Floor of a slide-in 650 W mains supply; it carries the other pieces. Datum: x from the case's left side, y from its front edge, z from its underside (mm).
- Cover: 48.9 wide inside, 315 long; M3 screws at z 14, left y 19, 98, 296, right y 76, 296.
- Circuit board: underside z 5, on swaged posts at (7, 96), (43.5, 108.5), (43.5, 146), (7, 217.5), (7, 309), (43.5, 309).
- Fan: 40 square, corners R5, x 0.85–40.85, y 31–87, z 0.25–40.25.
- Faceplate: M3 screw from below (15.5, 4); 3 mm peg (33, 4.8).
- Earth stud: (20, 21).
- Latch: 2.5 rivets in the right wall, z 11, y 58 and 66.5, pulling 150 N; its foot leaves sideways ahead of y 18.
- Bay: right mouth edge at y 4 stops the module; rear key x 13–23, 9 long, 2.5 high.
- 40,000 yearly.

Everything hangs on one floor with two walls, so I bend a channel from 0.8 galvanised steel in a progressive die. It is 48.7 wide, which leaves 0.1 of play a side in the cover.

The fan is taller than the space between two sheets. A window of 35.4 x 56.6 lets its round corners sink into the floor, and the left wall is left out from y 26 to 92 so that the fan can lie against the cover.

The right wall starts at y 18, behind the latch's tooth. Ahead of it an ear reaches x 52.5 and meets the bay's mouth at y 4. At the rear a lip 3 high stiffens the floor and stays 2 under the board; a keyway of 11 x 10 interrupts it for the bay's key.

The sheet alone holds under two turns of M3, so drawn collars add 1 mm. Posts, stud and rivets sit in countersinks, and the faceplate's screw in a dimple, so no head stands proud.

CAD program (FreeCAD, mm):

```python
"""Base."""

import math

import FreeCAD as App
import Part
from FreeCAD import Vector

WIDTH, LENGTH = 50.5, 315
T, R = 0.8, 0.8  # sheet and inside bend radius
BEND = T + R
INSET = T + 0.1  # base, rear panel and faceplate sit inside the cover with play
RELIEF, SET_BACK = 1, 0.5  # width of a bend relief, and how far it reaches past the bend
WALL_Z, LIP_Z = 37.5, 3  # the base's walls keep the cover's edges off leads and liner; its rear lips end 2 under the board
STOP_X, STOP_Y = WIDTH + 2, 4  # an ear of the floor meets the bay's mouth
KEYWAY_X, KEYWAY_L = (12.5, 23.5), 10  # takes the bay's key, which an upturned cover strikes
LEFT_WALLS, RIGHT_WALL = [(12, 26), (92, 302)], (18, 302)  # from y to y
SIDE_Z, LEFT_SCREWS, RIGHT_SCREWS = 14, (19, 98, 296), (76, 296)
COLLAR_H = 1  # drawn collars, which give three and a half turns of M3
FACE_SCREW_Y = 4
FLOOR_SCREW_X = 15.5
DIMPLE_D, DIMPLE_H, M3_HOLE = 5, 0.65, 3.2
STUD_AT, STUD_HEAD = (20, 21), 4  # earth stud
FAN_X = 20.85
FAN_Y = 31
FAN_L = 56
FAN_WINDOW, FAN_WINDOW_AT = (35.4, FAN_L + 0.6), (FAN_X, FAN_Y + FAN_L / 2)
PEG_AT = (33, 4.8)
PEG_HOLE = 3.4
RIVET_Y, RIVET_Z, RIVET_D, RIVET_HEAD = (58, 66.5), 11, 2.5, 3.8
POSTS = [(7, 96), (43.5, 108.5), (43.5, 146), (7, 217.5), (7, 309), (43.5, 309)]
POST_D = 4.2
POST_FLARE = 5

X, Y, Z = Vector(1, 0, 0), Vector(0, 1, 0), Vector(0, 0, 1)


def block(xs, ys, zs):
    """A box between two values on each axis."""
    return Part.makeBox(xs[1] - xs[0], ys[1] - ys[0], zs[1] - zs[0], Vector(xs[0], ys[0], zs[0]))


def edges_along(shape, axis):
    """The straight edges of a block that run along an axis."""
    return [e for e in shape.Edges if abs(e.tangentAt(e.FirstParameter).dot(axis)) > 0.99]


def trough(xs, ys, zs, radius):
    """A block with its two long lower edges rounded."""
    body = block(xs, ys, zs)
    middle = (zs[0] + zs[1]) / 2
    return body.makeFillet(radius, [e for e in edges_along(body, Y) if e.CenterOfMass.z < middle])


def dimple(body, x, y):
    """A dimpled screw seat in the floor, pressed in from below."""
    seat = Part.makeCone(DIMPLE_D / 2 + DIMPLE_H, DIMPLE_D / 2, DIMPLE_H, Vector(x, y, 0))
    hole = Part.makeCylinder(M3_HOLE / 2, T + DIMPLE_H, Vector(x, y, 0))
    return body.fuse(seat.translated(Vector(0, 0, T))).cut(seat).cut(hole)


def collars(body, x, ys, way):
    """Drawn collars, tapped M3, from the outer face of a wall at x inward: right (1) or left (-1)."""
    for y in ys:
        place = Vector(x, y, SIDE_Z)
        body = body.fuse(Part.makeCylinder((3 + T) / 2, T + COLLAR_H, place, X * way))
        body = body.cut(Part.makeCylinder(3 / 2, T + COLLAR_H, place, X * way))
    return body


def countersink(body, places, way, hole_d, head_d):
    """Holes through the sheet with 90 degree countersinks, from its outer face inward."""
    for place in places:
        body = body.cut(Part.makeCylinder(hole_d / 2, T, place, way))
        body = body.cut(Part.makeCone(head_d / 2, 0, head_d / 2, place, way))
    return body


edge = INSET + BEND + SET_BACK  # the floor's edge where it has no wall
(front0, front1), (rear0, rear1) = LEFT_WALLS

# floor and side walls
base = trough((INSET, WIDTH - INSET), (0, LENGTH - BEND), (0, WALL_Z), BEND)
base = base.cut(trough((INSET + T, WIDTH - INSET - T), (0, LENGTH - BEND), (T, WALL_Z), R))
for ys in (0, front0), (front1, rear0), (rear1, LENGTH):
    base = base.cut(block((0, edge), ys, (0, WALL_Z)))
for ys in (0, RIGHT_WALL[0]), (RIGHT_WALL[1], LENGTH):
    base = base.cut(block((WIDTH - edge, WIDTH), ys, (0, WALL_Z)))
base = base.fuse(block((INSET, edge), (front1 + RELIEF, rear0 - RELIEF), (0, T)))  # ledge under the fan
base = base.fuse(block((WIDTH - edge, WIDTH - INSET), (0, RIGHT_WALL[0] - RELIEF), (0, T)))  # root of the stop
base = base.fuse(block((WIDTH - INSET, STOP_X), (0, STOP_Y), (0, T)))

# rear lips
diagonal = math.sqrt(0.5)
start = Vector(edge, LENGTH - KEYWAY_L, 0)
outer0 = Vector(edge, LENGTH - BEND, 0)
outer_mid = Vector(edge, LENGTH - BEND + BEND * diagonal, BEND - BEND * diagonal)
outer1 = Vector(edge, LENGTH, BEND)
inner0 = Vector(edge, LENGTH - T, BEND)
inner_mid = Vector(edge, LENGTH - BEND + R * diagonal, BEND - R * diagonal)
inner1 = Vector(edge, LENGTH - BEND, T)
top_outer = Vector(edge, LENGTH, LIP_Z)
top_inner = Vector(edge, LENGTH - T, LIP_Z)
end = Vector(edge, LENGTH - KEYWAY_L, T)
profile = Part.Wire([
    Part.LineSegment(start, outer0).toShape(),
    Part.Arc(outer0, outer_mid, outer1).toShape(),
    Part.LineSegment(outer1, top_outer).toShape(),
    Part.LineSegment(top_outer, top_inner).toShape(),
    Part.LineSegment(top_inner, inner0).toShape(),
    Part.Arc(inner0, inner_mid, inner1).toShape(),
    Part.LineSegment(inner1, end).toShape(),
    Part.LineSegment(end, start).toShape(),
])
lips = Part.Face(profile).extrude(Vector(WIDTH - 2 * edge, 0, 0))
base = base.fuse(lips).cut(block(KEYWAY_X, (LENGTH - KEYWAY_L, LENGTH), (0, LIP_Z)))
base = base.removeSplitter()

# openings in the floor
window = block(
    (FAN_WINDOW_AT[0] - FAN_WINDOW[0] / 2, FAN_WINDOW_AT[0] + FAN_WINDOW[0] / 2),
    (FAN_WINDOW_AT[1] - FAN_WINDOW[1] / 2, FAN_WINDOW_AT[1] + FAN_WINDOW[1] / 2),
    (0, T),
)
window = window.makeFillet(T / 2, edges_along(window, Z))
peg_hole = Part.makeCylinder(PEG_HOLE / 2, T, Vector(*PEG_AT, 0))
base = base.cut(window).cut(peg_hole)

# countersunk from below
base = countersink(base, [Vector(x, y, 0) for x, y in POSTS], Z, POST_D, POST_FLARE)
base = countersink(base, [Vector(*STUD_AT, 0)], Z, 3, STUD_HEAD)

# screw seats and rivets
base = dimple(base, FLOOR_SCREW_X, FACE_SCREW_Y)
base = collars(base, INSET, LEFT_SCREWS, 1)
base = collars(base, WIDTH - INSET, RIGHT_SCREWS, -1)
rivets = [Vector(WIDTH - INSET, y, RIVET_Z) for y in RIVET_Y]
base = countersink(base, rivets, -X, RIVET_D + 0.1, RIVET_HEAD)

result = base.removeSplitter()
Part.show(result)
```
